Two blade motors stand on a mower deck of 2.5 mm sheet, 843 mm wide, and the sheet alone is too limp to hold them upright. This part stiffens the deck from above, across its full width. Measured from the deck's centreline, the motors' 8 mm thick seat plates are centred 195 mm to each side, are 144 mm wide, and end against the part's faces. When a root pushes a blade tip, 205 mm from its motor's axis, upward with 500 N, two such parts share the tilting moment. There is 110 mm of free height above the deck; 600 a year are needed, for wet outdoor use.

Half the tilting moment is 500 × 0.205 / 2 = 51 Nm, and it bends the rib in its own plane. Height resists that best, so a thin plate on edge does the work: 3 mm S235, laser-cut flat.

The rib is 50 mm high over its middle 470 mm. From there it tapers to 18 mm at the deck's edges, where no motor loads it. At a seat's outer end, 267 mm from the middle, it is still 44.5 mm high. The section modulus there is 3 × 44.5² / 6 = 990 mm³, and the stress 52 MPa without counting the deck sheet. A rib 18 mm high all along would see about 315 MPa and yield.

Its straight lower edge is welded to the deck, and its faces to the seat plates, so a motor's tilt goes directly into the rib.

The part in CadQuery (millimetres):

```python
"""Deck rib, drawn lying flat: x runs across the deck from its centreline, y up from the deck, z through the rib's thickness."""

import cadquery as cq

DECK_X = 424
DECK_T = 2.5
CUT = 800
BLADE_L = 410
BLADES = (((CUT - BLADE_L) / 2, -270), (-(CUT - BLADE_L) / 2, -110))  # the motors' axes, across and along the mower; staggered, so that the blades' swaths overlap
DECK_RIB_T = 3
DECK_RIB_H = 50


def both_halves(*half):
    """The corners of an outline that is symmetric about its y axis."""
    return [*half, *[(-x, y) for x, y in reversed(half)]]


half = DECK_X - DECK_T

result = (
    cq.Workplane("XY")
    .polyline(both_halves((half, 0), (half, 18), (BLADES[0][0] + 40, DECK_RIB_H)))
    .close()
    .extrude(DECK_RIB_T)
)
```
